At each end of a linear axis's moving hood something must sweep dry dust off the body before it gets under the hood, at up to 300 mm/s and with little drag; 1,200 a year. Heights are from the body's underside. The body's top is flat at 60.5, with a shallow recess 70 wide in its middle, 60.1 high; in that lies a steel band 62 wide, its top at 60.25. The hood's end wall is flat inside, 118.4 wide, from 63 up to 78.2, and there are 2.7 mm between the adhesive tape on that wall and the table behind.

Dry dust at low drag suits felt, which also gives way where the band is not quite level. A steel-rule die blanks it from 2 mm strip, and that thickness fits the 2.7 mm behind the tape.

The lower edge does the work, so it follows the body. The outer parts stand at 60.3 and the middle, 62 wide, at 60.05, with short slopes between. It presses 0.2 mm on the flat top and on the band; beside the band, at the recess's edges, a gap of up to 0.2 mm stays. That is a miss: finer dust gets under the hood there, right beside the band. The edge needs one more corner on each side, at 59.9 high and 34.6 from the middle, where the recess's floor ends; it then presses 0.05 to 0.2 mm on that floor too. A straight edge at 60.3 would just miss the band, the very place where dust could get in.

It is 116 wide and reaches up to 76, which leaves 13 mm of felt behind the hood's wall for the tape to grip and 2.7 mm free below it.

The part in FreeCAD (millimetres):

```python
"""Wiper."""

import FreeCAD as App
import Part
from FreeCAD import Vector

BODY_H = 60.5
RECESS_W, RECESS_Z = 70, 60.1
FELT_T = 2
FELT_PRESS = 0.2
WIPER_W = 116
WIPER_TOP = 76
BAND_W = 62
BAND_T = 0.15


def wiper_outline():
    """The lower edge follows the body's top and the band, and presses on them."""
    edge, tongue = BODY_H - FELT_PRESS, RECESS_Z + BAND_T - FELT_PRESS
    half = [(BAND_W / 2, tongue), (RECESS_W / 2, edge), (WIPER_W / 2, edge), (WIPER_W / 2, WIPER_TOP)]
    points = [Vector(y, z, 0) for y, z in half + [(-y, z) for y, z in reversed(half)]]
    return Part.Face(Part.makePolygon(points + points[:1]))


wiper = wiper_outline().extrude(Vector(0, 0, FELT_T))

result = wiper
Part.show(result)
```
